Air and signals reach a robot's moving arm through a 46 mm conduit that ends in an upright fitting beside the arm, and this piece carries that fitting. With x measured out from the arm's side face and y back from its middle, the fitting's axis is at (46, 0); it has a 58 mm square flange with four M4 screws on a 48 mm square, and hose and cable run on downward through a 40 mm bore. A bar 16 mm thick and 50 mm high is fixed to the arm, its front face at y = −12 with a 7 mm corner radius and M5 threads at x = 6, 24 mm apart in height; the arm's front face is at y = −30, the conduit tugs with 60 N at the fitting's top, 55 mm up, and 300 a year are needed.

The fitting needs a flat seat 58 mm square and the bar offers threads in its front face only, so the holder is an L in plan: a body beside the bar and a lip in front of it.

It is milled from 6061-T6 plate, 50 mm high like the bar. The body is 65.5 × 60 mm, with the 40 mm bore right through and at least 9.5 mm of wall. Four M4 threads, 8.4 mm deep, take the fitting.

The lip is 18 mm thick and ends flush with the arm's front. Two M5 screws pass through it into the bar, where a key reaches them with the conduit in place. The tug tips the holder with 60 × 80 = 4.8 N·m about its middle, little for two M5 screws 24 mm apart.

Gaps of 0.5 mm to the arm and to the bar's side let the holder seat on one face only. Its inner corner radius, 6.5 mm, clears the bar's rounded edge.

The model, in build123d:

```python
"""Conduit holder.

x and y run from the arm's middle, so x is 30 more here than from its side face; z runs up from the arm's lower end.
"""

import math
from dataclasses import dataclass, replace
from build123d import *

RIGHT = (1, 0, 0)
BACK = (0, 1, 0)
FRONT = (0, -1, 0)
BOTH = (-1, 1)
LEAD_IN = 0.5
HIGH_CONDUIT_D = 46
FITTING_FLANGE = 5
ARM_SIDE = 60
ARM_HALF = ARM_SIDE / 2
HOLDER_Z, HOLDER_OUT, HOLDER_BORE, HOLDER_BAR = (697, 747), 112, (76, 40), (16, -12)
PITCH = {3: 0.5, 4: 0.7, 5: 0.8, 6: 1, 8: 1.25, 10: 1.5, 12: 1.75, 16: 2}
CLEARANCE = {3: 3.4, 4: 4.5, 5: 5.5, 6: 6.6, 8: 9, 16: 17.5}
COUNTERBORE = {4: 8, 5: 9.5, 6: 11, 8: 15}
DRILL_POINT = 140


def spot(point, way, across=None):
    """A place on a face: z points out of the work."""
    return Location(Plane(point, x_dir=across or (BACK if way[0] else RIGHT), z_dir=way))


def spots(way, points):
    return [spot(point, way) for point in points]


def corners(a, b):
    return [(i * a, j * b) for i in BOTH for j in BOTH]


@dataclass(frozen=True)
class Screws:
    """Screws of one job: each place is under a head, and grip is what it clamps before its thread begins.

    Both sets here, the holder's and the fitting's, go in with medium threadlocker.
    """

    name: str
    m: int
    length: float
    grip: float
    places: list
    standard: str = "ISO4762"

    def on(self, *frames):
        return replace(self, places=[frame * place for frame in frames for place in self.places])


def deeper(places, depth):
    return [place * Pos(0, 0, -depth) for place in places]


def pattern(name, m, length, grip, points, z=0, standard="ISO4762"):
    """Screws of a unit in its own coordinates, heads up."""
    return Screws(name, m, length, grip, [Pos(x, y, z) for x, y in points], standard)


def fitting_screws(name, d, length):
    return pattern(name, 4, length, FITTING_FLANGE, corners(d / 2 + 1, d / 2 + 1), FITTING_FLANGE)


HOLDER_MIDDLE = sum(HOLDER_Z) / 2
HOLDER_SCREWS = Screws("Holder screw", 5, 25, ARM_HALF + HOLDER_BAR[1], spots(FRONT, [(ARM_HALF + 6, -ARM_HALF, HOLDER_MIDDLE + side * 12) for side in BOTH]))
ARM_FITTING = Pos(HOLDER_BORE[0], 0, HOLDER_Z[1])
ARM_FITTING_SCREWS = fitting_screws("Arm fitting screw", HIGH_CONDUIT_D, 12).on(ARM_FITTING)
HOLES = []  # a record of each hole as it is cut


def outline(points, radius=0):
    """A face through the points, its corners rounded by the radius or by each point's third value."""
    with BuildSketch() as sketch:
        Polygon(*[p[:2] for p in points], align=None)
        for p in points:
            if r := p[2] if len(p) > 2 else radius:
                fillet(sketch.vertices().sort_by_distance((*p[:2], 0))[0], r)
    face = sketch.sketch.face()
    return face if face.normal_at().Z > 0 else -face


def prism(face, axis, start, end, mode=Mode.ADD, taper=0):
    """The face, drawn on the other two axes, from start to end along this one."""
    plane = {"x": Plane.YZ.offset(start), "y": Plane.XZ.offset(-start), "z": Plane.XY.offset(start)}[axis]
    along = (end - start) * (-1 if axis == "y" else 1)
    extrude(plane * (face if along > 0 else -face), abs(along), taper=taper, mode=mode)


def hole(kind, places, d, depth, through=False, **more):
    """A hole from each place inward: "drill", "ream", "flat" (a counterbore), "seat" (bored, with a lead-in) or "tap"."""
    def point(across, z):
        return [(across, -z), (0, -z - across / 2 / math.tan(math.radians(DRILL_POINT / 2)))]

    mouth = [(0, 0), (d + 2 * LEAD_IN, 0), (d, -LEAD_IN)] if kind in ("seat", "ream") else [(0, 0), (d, 0)]
    if through or kind in ("flat", "seat"):
        floor = [(d, -depth), (0, -depth)]
    elif kind == "drill":
        floor = point(d, depth)
    else:
        floor = [(d, -depth), (more["core"], -depth), *point(more["core"], more["drilled"])]
    tool = Solid.revolve(Plane.XZ * outline([(across / 2, z) for across, z in mouth + floor]), 360, Axis.Z)
    with Locations(*places):
        add(tool, mode=Mode.SUBTRACT)
    HOLES.extend(dict(kind=kind, at=p.position, way=Plane(p).z_dir, d=d, depth=depth, through=through, **more) for p in places)


def thread(places, m, depth, through=False, pitch=None):
    pitch = pitch or PITCH[m]
    hole("tap", places, m, depth, through, pitch=pitch, core=math.ceil((m - pitch) * 10 - 1e-6) / 10, drilled=depth + 2 * pitch)


def tapped(screws, through=0):
    """The threads of the screws: through a wall of that thickness, or two pitches past their tips."""
    thread(deeper(screws.places, screws.grip), screws.m, through or screws.length - screws.grip + 2 * PITCH[screws.m], bool(through))


def clearance(screws, sink=0, start=0, length=None, d=None):
    """Clearance holes for the screws, from start under their heads, and counterbores of that depth."""
    hole("drill", deeper(screws.places, start), d or CLEARANCE[screws.m], length or screws.grip - start, True)
    if sink:
        hole("flat", deeper(screws.places, -sink), COUNTERBORE[screws.m], sink)


near, step = ARM_HALF + 0.5, ARM_HALF + HOLDER_BAR[0] + 0.5
with BuildPart() as holder:
    points = [(near, -ARM_HALF), (HOLDER_OUT, -ARM_HALF), (HOLDER_OUT, ARM_HALF), (step, ARM_HALF), (step, HOLDER_BAR[1], 6.5), (near, HOLDER_BAR[1])]
    prism(outline(points, 2), "z", *HOLDER_Z)
    hole("seat", [ARM_FITTING], HOLDER_BORE[1], HOLDER_Z[1] - HOLDER_Z[0], True, fit=False)
    clearance(HOLDER_SCREWS)
    tapped(ARM_FITTING_SCREWS)

result = holder.part
```
